Four leads, of 10, 8, 7 and 7 mm, run through the hollow pivot shaft of a robot's wrist and twist there by up to 136° at every stroke, so the shaft's 45 mm bore needs a smooth lining that goes in from each end. The shaft is 177 mm long, its bore is chamfered 4 mm at both mouths, to 53 mm across, its end faces are free for a rim up to 60 mm across, and the leads bend away right at the mouth; it is dry inside, and 2,000 linings are used a year.

The leads must slide, so that their twist spreads over a long length and doesn't gather at the shaft. Acetal is slippery without grease and doesn't wear cable jackets. The liner is turned from tube, so 2,000 a year need no mould.

A 40 mm bore leaves room for the four leads side by side (10 + 8 + 7 + 7 = 32 mm). The outside is 45.1 mm, a light press in the shaft, and its tip tapers to 44 mm to start it.

Each liner reaches 88 mm into the shaft, so a pair covers all but 1 mm of its length. A flange 58 mm across and 4 mm thick stops it at the end face. The chamfered mouth is 53 mm across, so the flange has a seat 2.5 mm wide, and it stays within the free 60 mm. A flange of 54 mm would bear on a ring only 0.5 mm wide, and a chamfer cut 0.5 mm too deep would leave it no seat. The bore's outer mouth is rounded with the flange's full 4 mm, because that is where the leads bend. The bore's inner end is rounded by 1 mm, half of the tip's 2 mm wall, because the leads would slide and twist over a sharp edge there at every stroke.

The part in build123d (millimetres):

```python
"""Wrist liner. One from each end of the shaft. The leads slide in them, so that their twist spreads over a long length."""

from build123d import *

PLAY = 0.1
WRIST_SHAFT_HOLLOW = 45
LINER_BORE, LINER_FLANGE, LINER_L = 40, (58, 4), 88
LINER_ROUND = 1  # at the bore's inner end, over which the leads slide


def revolved(profile):
    """A turned piece from its (diameter, z) corners."""
    with BuildPart() as part:
        with BuildSketch(Plane.XZ) as section:
            Polygon(*((d / 2, z) for d, z in profile), align=None)
        revolve(section.sketch.faces(), Axis.Z)
    return part.part


def bush(outside, inside):
    """A hollow turned piece from its outer and inner profile, both from the lower end up."""
    return revolved([*outside, *inside[::-1]])


LINER_OUTSIDE = [(LINER_FLANGE[0], LINER_FLANGE[1]), (LINER_FLANGE[0], 0), (WRIST_SHAFT_HOLLOW + PLAY, 0), (WRIST_SHAFT_HOLLOW + PLAY, 2 - LINER_L), (WRIST_SHAFT_HOLLOW - 1, -LINER_L)]

with BuildPart() as liner:
    add(bush(LINER_OUTSIDE[::-1], [(LINER_BORE, -LINER_L), (LINER_BORE, LINER_FLANGE[1])]))
    fillet(liner.edges().filter_by(GeomType.CIRCLE).group_by(Axis.Z)[-1].sort_by(SortBy.RADIUS)[0], LINER_FLANGE[1])
    fillet(liner.edges().filter_by(GeomType.CIRCLE).group_by(Axis.Z)[0].sort_by(SortBy.RADIUS)[0], LINER_ROUND)

result = liner.part
```
